- Spreads a clamp screw's force on the underside of a desk, often bare chipboard, and stands still while the screw turns.
- Datum: the screw's shoulder, 8 mm across, and its axis.
- Above the shoulder is a spigot, 5 mm in diameter and 4.2 mm long. A circlip sits on it from 2.7 mm up and sweeps a 10.1 mm circle.
- Neither spigot nor circlip may touch the desk.
- Force: 1250 N along the axis.
- Room: 24 mm radius about the axis, where the jaw's ribs begin; at most 8 mm above the shoulder, as height costs desk thickness.
- Indoors, 80,000 a year.

A flat washer would let the spigot dig into the desk, so the disc is dished. It is pressed from 2.5 mm S355 sheet: blanked, dished, pierced, then zinc plated.

The floor is 2.5 mm thick, which fits under the circlip with 0.2 mm to spare. Its flat is about 10.7 mm wide, enough for the circlip's sweep. The wall slopes up gently and lifts the rim by 2.5 mm, so the desk lies 5 mm above the shoulder and 0.8 mm above the spigot's end.

At 37 mm diameter the rim's flat runs from about 28 to 37 mm, some 450 mm². The desk then sees 1250 / 450 = 2.8 MPa.

The 5.3 mm hole turns freely on the 5 mm spigot and still leaves the 8 mm shoulder a ring to push on.

The model, in FreeCAD:

```python
"""Pressure disc."""

import math

import FreeCAD as App
import Part
from FreeCAD import Vector

SPIGOT_D = 5
DISC_D, DISC_T, DISC_HOLE_D = 37, 2.5, SPIGOT_D + 0.3
DISC_DISH, DISC_FLOOR_D, DISC_MOUTH_D = 2.5, 14, 25


def disc_section(inner, outer):
    """Half the section of the pressure disc, between two radii."""
    radius = 3 * DISC_T
    slope = math.atan2(DISC_DISH, (DISC_MOUTH_D - DISC_FLOOR_D) / 2)
    setback = radius * math.tan(slope / 2)

    def floor_bend(r, angle):
        """Point on the bend at the floor, centred above the strip."""
        return Vector(
            DISC_FLOOR_D / 2 - setback + r * math.sin(angle),
            0,
            radius - r * math.cos(angle),
        )

    def mouth_bend(r, angle):
        """Point on the bend at the mouth, centred below the strip."""
        return Vector(
            DISC_MOUTH_D / 2 + setback - r * math.sin(angle),
            0,
            DISC_DISH - radius + r * math.cos(angle),
        )

    def arc(bend, r, start, end):
        """Arc along a bend, between two angles."""
        return Part.Arc(bend(r, start), bend(r, (start + end) / 2), bend(r, end)).toShape()

    r_floor, r_mouth = radius - DISC_T, radius + DISC_T
    inner_bottom, inner_top = Vector(inner, 0, 0), Vector(inner, 0, DISC_T)
    outer_bottom = Vector(outer, 0, DISC_DISH)
    outer_top = Vector(outer, 0, DISC_DISH + DISC_T)
    edges = [
        Part.makeLine(inner_bottom, floor_bend(radius, 0)),
        arc(floor_bend, radius, 0, slope),
        Part.makeLine(floor_bend(radius, slope), mouth_bend(radius, slope)),
        arc(mouth_bend, radius, slope, 0),
        Part.makeLine(mouth_bend(radius, 0), outer_bottom),
        Part.makeLine(outer_bottom, outer_top),
        Part.makeLine(outer_top, mouth_bend(r_mouth, 0)),
        arc(mouth_bend, r_mouth, 0, slope),
        Part.makeLine(mouth_bend(r_mouth, slope), floor_bend(r_floor, slope)),
        arc(floor_bend, r_floor, slope, 0),
        Part.makeLine(floor_bend(r_floor, 0), inner_top),
        Part.makeLine(inner_top, inner_bottom),
    ]
    return Part.Face(Part.Wire(edges))


disc = disc_section(DISC_HOLE_D / 2, DISC_D / 2).revolve(Vector(0, 0, 0), Vector(0, 0, 1), 360)

result = disc
Part.show(result)
```
